Between the low- and high-voltage windings of a dry transformer coil, something must insulate one from the other and leave the cooling air a clear path.

- The inner winding is 134 x 192 mm outside, with 28 mm corner radii, and 340 mm high.
- Sticks 10 mm thick and 8 mm wide stand on it: two at the front and two at the rear at 64 mm pitch, four along each side at 42 mm pitch, and one at each corner.
- The outer winding, of stiff rectangular wire, is wound directly over this part under tension. Its bore may be up to 158 x 216 mm.
- Blocks at top and bottom have slots 8 mm wide and 16 mm deep over the space between the windings.
- 480 V working, 10 kV impulse, up to 190 °C.
- 4,500 pieces a year.

The sticks already carry the load, so this part needs little strength of its own. It has to be a continuous skin. I wind it from aramid sheet straight over the sticks, to a wall of 1 mm. Along the sides it bridges only 34 mm between one stick and the next; its widest span is 56 mm, between the two sticks at the front and at the rear.

The bore is 154 x 212 mm with 38 mm corner radii. Those radii share their centres with the inner winding's, so the duct stays 10 mm wide round the corners too, where the wire pulls hardest.

A barrier that ended level with the windings would leave a short path over its edge. At 370 mm it stands 15 mm beyond them at each end. That also fits the 16 mm slots in the blocks with 1 mm to spare, so the squeeze on the coil never reaches this thin edge.

The model, in build123d:

```python
"""Barrier."""

from build123d import *

LEG = 90
STACK = 120
BOARD_T = 6  # gap between the core and the coil's innermost sleeve, front and rear
TUBE_H = 370
SLEEVE_T = 2
DUCT = 10
LV_BUILD = 18
BARRIER_T = 1
BORE_X = LEG / 2 + 2
BORE_Y = STACK / 2 + BOARD_T
LV_X, LV_Y, LV_R = BORE_X + SLEEVE_T, BORE_Y + SLEEVE_T + DUCT, 10  # inside of the secondary
BARRIER_AT = LV_BUILD + DUCT  # measured from there
inside = BARRIER_AT
build = BARRIER_T
height = TUBE_H
x = LV_X
y = LV_Y
r = LV_R

with BuildPart() as tube:
    with BuildSketch():
        for out, mode in ((inside + build, Mode.ADD), (inside, Mode.SUBTRACT)):
            RectangleRounded(2 * (x + out), 2 * (y + out), r + out, mode=mode)
    extrude(amount=height / 2, both=True)

result = tube.part
```
